In the middle of a 61 x 28 mm alumina plate, this conductor takes 250 A rms from a cathode strap to the plus terminal. Taking the plate's centre as datum, the strap lands on x -4.0 to -0.8, y -4 to 5, and the terminal's foot on x ±6, y 8.9 to 12.8. Conductors on both sides begin at x ±7.5 and may differ by 1,200 V, so nominally at least 0.9 mm of ceramic stays bare towards them, and 1 mm at the plate's edge. The underside of the plate carries 0.3 mm copper over 58.6 x 25.6 mm, and uneven copper would bow the plate. Gel covers everything; yearly need 40,000.

The foot is 12 mm wide and the free lane between the neighbours is 15 mm. A width of 13 mm leaves a 1 mm gap on each side and 0.5 mm beside the foot for solder.

Current crosses 3.9 mm from the strap to the foot. Even if it kept to the strap's 3.2 mm of width, foil of 0.3 mm would have 70 microhms there, or 4.4 W at 250 A, which the ceramic carries away. This thickness also matches the copper below the plate.

The length is 25.6 mm, the same as the copper on the underside. The end beyond the strap carries no load current, but it keeps copper opposite copper. The piece is blanked from oxygen-free foil with 0.5 mm corners and brazed to the ceramic with its burr up.

CAD program (build123d, mm):

```python
"""Plus track."""

from build123d import *

CERAMIC_W = 28
FOIL_T, FOIL_R, MARGIN, TRACK_GAP = 0.3, 0.5, 1.2, 1
COPPER_Y = CERAMIC_W / 2 - MARGIN
CHIP = 18
CHIP_X = 16.5
INNER_X = CHIP_X - CHIP / 2
PLUS_W = 2 * (INNER_X - TRACK_GAP)


def rectangle(length, width):
    return [(-length / 2, -width / 2), (length / 2, -width / 2), (length / 2, width / 2), (-length / 2, width / 2)]


outline = rectangle(PLUS_W, 2 * COPPER_Y)
radius = FOIL_R
thickness = FOIL_T

with BuildPart() as flat:
    with BuildSketch() as shape:
        Polygon(*outline, align=None)
        fillet(shape.vertices(), radius)
    extrude(amount=thickness, dir=(0, 0, 1))

result = flat.part
```
